A twelve-pin signal socket screws in by an M20 x 1.5 thread and seals under its 24 mm shoulder with an O-ring, and it needs a mount on the flat pad of a motor's feedback cover. The pad has an 18 mm opening in the middle and four M3 threads, 6 mm deep, on a 33 mm square round it, with a 1 mm gasket 41 mm square outside and 33 mm in the bore, squeezed to 0.8 mm. Coolant, cable tugs and about 110 °C come with the place, and 2,000 motors a year need one each. The mount and the socket's metal shell are earthed to the cover through the mount's screws.

The socket brings its own thread, so all it lacks is a flat nut that also presses the gasket. I cut a 41 mm square with 2 mm corners from 4 mm 6061-T6 by laser, tap the middle M20 x 1.5 and paint it, with the thread, the 24 mm seat round it and 6 mm round each screw hole masked. The gasket insulates the plate from the cover, so the earth path runs from the socket through bare metal to the screws.

Four millimetres give 4 / 1.5 = 2.7 turns of thread. That is short, so the socket is also locked with thread adhesive.

The plate matches the gasket's outside, and four 3.4 mm holes on the 33 mm square put the screws at its corners. With M3 x 10 screws, 4 mm of plate and 0.8 mm of rubber leave 5.2 mm in the 6 mm threads. The flat face round the bore takes the socket's shoulder and O-ring.

The model, in OpenSCAD:

```openscad
// Signal plate.

$fn = 96;

clear_m3 = 3.4;
side = 41;
corner = 2;
pitch = 33;
bore = 20;
thickness = 4;
eps = 0.01;

module square_of(pitch) {
    for (x = [-1, 1], y = [-1, 1])
        translate([x * pitch / 2, y * pitch / 2])
            children();
}

module rounded_square(side, r) {
    offset(r = r)
        square(side - 2 * r, center = true);
}

difference() {
    linear_extrude(height = thickness)
        rounded_square(side, corner);
    translate([0, 0, -eps])
        cylinder(d = bore, h = thickness + 2 * eps);
    translate([0, 0, -eps])
        linear_extrude(height = thickness + 2 * eps)
            square_of(pitch)
                circle(d = clear_m3);
}
```
